- Job: a loose piece that ends the turn of a robot's waist at 242° each way, more than a full circle in all.
- Datum: waist axis, and the floor of a ring track in the fixed base.
- Track: mean radius 72 mm, 24 mm wide, 28 mm deep. A rubber buffer, 20 mm wide and 25 mm high, faces the piece at 94° on each side of the track's middle.
- Turntable, cast aluminium: underside 29.5 mm above the track floor. Its groove has the same radius and width, and its roof is at 36.5 mm. The groove ends 172° each side of its middle, with corners of radius 5.2 mm.
- Motion: slides freely in the track, pushed by the groove's end.
- Load: about 10 kN in a crash at full speed.
- Indoors, lightly greased; 150 a year.

The angles settle the length. With a half angle h, the groove picks the dog up after 172 − h, and the dog then runs 94 − h to the buffer. For 242° in all, h is 12°. At radius 72 that makes a block 30 mm long.

It is 36 mm high, 0.5 under the groove's roof, so 6.5 mm of it stands in the groove. The flat of its end is 13.2 mm wide, and 10 kN on 13.2 × 6.5 mm press the casting with about 117 MPa. That is a lot for cast aluminium, so a crash test has to show that the groove stands it. The push comes some 20 mm above the buffer's middle and tries to tip the dog; its length between track floor and groove roof resists that.

The sides have 0.2 mm of play each, so that it slides. Corners of 5.2 mm match the groove's, which a cutter leaves round. I mill it from C45: the outline is one plain profile, and steel keeps its edges under the blows.

CAD program (CadQuery, mm):

```python
"""Stop dog."""

import math
import cadquery as cq

DOG_R = 72
DOG_HALF = 12
DOG_PLAY = 0.2
TRACK_WIDE = 24
TRACK_FLOOR = 161
TRACK_CORNER = 5.2
DOG_GROOVE_DEEP = 7
TABLE_LOW = 190.5


def polar(r, degrees):
    return r * math.cos(math.radians(degrees)), r * math.sin(math.radians(degrees))


def sector(r, wide, start, end):
    """A band along a circle about the origin, with radial ends."""
    inner, outer = r - wide / 2, r + wide / 2
    middle = (start + end) / 2
    return (
        cq.Workplane("XY")
        .moveTo(*polar(outer, start))
        .threePointArc(polar(outer, middle), polar(outer, end))
        .lineTo(*polar(inner, end))
        .threePointArc(polar(inner, middle), polar(inner, start))
        .close()
    )


dog = (
    sector(DOG_R, TRACK_WIDE - 2 * DOG_PLAY, 90 - DOG_HALF, 90 + DOG_HALF)
    .extrude(TABLE_LOW + DOG_GROOVE_DEEP - 0.5 - TRACK_FLOOR)
    .edges("|Z")
    .fillet(TRACK_CORNER)
)

result = dog
```
